Each leg of a 70 g toy quadcopter is a plastic tube that ends 7.6 mm above the floor, with a bore of 6.2 mm, an outside of 8.4 mm and a slot 1.7 mm wide along one side. It needs a soft end that reaches the floor, softens landings, spares furniture and doesn't fall out in use. In a flat drop from 0.3 m, each of the four takes a quarter of the energy, about 0.05 J. Motor leads cross the bore 9 mm above its mouth and must not be touched. Fitting is by hand, from below, without tools or adhesive. We need 400,000 a year.

Softness and grip in a smooth bore both call for an elastomer. TPE can be injection moulded quickly, which matters at 400,000 a year.

The stem is 6.4 mm across, 0.2 mm more than the bore, and 4 mm long, so it ends 5 mm short of the leads. Two barbs stand out 0.1 mm. They slope gently toward the top and steeply below, so the foot goes in more easily than it comes out. A hollow, 3.4 mm wide at the top and 3.1 mm at the shoulder, lets the stem give as it is pushed in.

Below the shoulder, which stops against the tube's end, the foot tapers from 7.7 mm to 4.2 mm at the floor, with a rounded edge. The hollow narrows and ends 2.5 mm above the floor, which leaves a solid tip to wear. How much of the drop it absorbs has to be tested.

The mould parts at the shoulder. The small barbs strip out because the material stretches.

The model, in CadQuery:

```python
"""Foot."""

import cadquery as cq

LEG_FOOT = 7.6
LEG_BORE_D = 6.2
FOOT_D, FOOT_TIP_D, FOOT_BAND, FOOT_STEM_H, FOOT_HOLE_D = 7.7, 4.2, 1.2, 4, 3
FOOT_GRIP, FOOT_BARB = 0.2, 0.1  # the stem is larger than the leg's bore, and has two barbs

stem, top = (LEG_BORE_D + FOOT_GRIP) / 2, LEG_FOOT + FOOT_STEM_H
profile = [
    (0, 0),
    (FOOT_TIP_D / 2, 0),
    (FOOT_D / 2 - 0.05, LEG_FOOT - FOOT_BAND),
    (FOOT_D / 2, LEG_FOOT),
    (stem, LEG_FOOT),
    *((stem + out, LEG_FOOT + z + up) for z in (0.9, 2.4) for out, up in ((0, 0), (FOOT_BARB, 0.1), (0, 1))),
    (stem - 0.5, top),
    (FOOT_HOLE_D / 2 + 0.2, top),
    (FOOT_HOLE_D / 2, LEG_FOOT - 2),
    (FOOT_HOLE_D / 4, 2.5),
    (0, 2.5),
]
foot = (
    cq.Workplane("XZ")
    .polyline(profile)
    .close()
    .revolve(360, (0, 0), (0, 1))
    .faces("<Z")
    .edges()
    .fillet(0.6)
)

result = foot
```
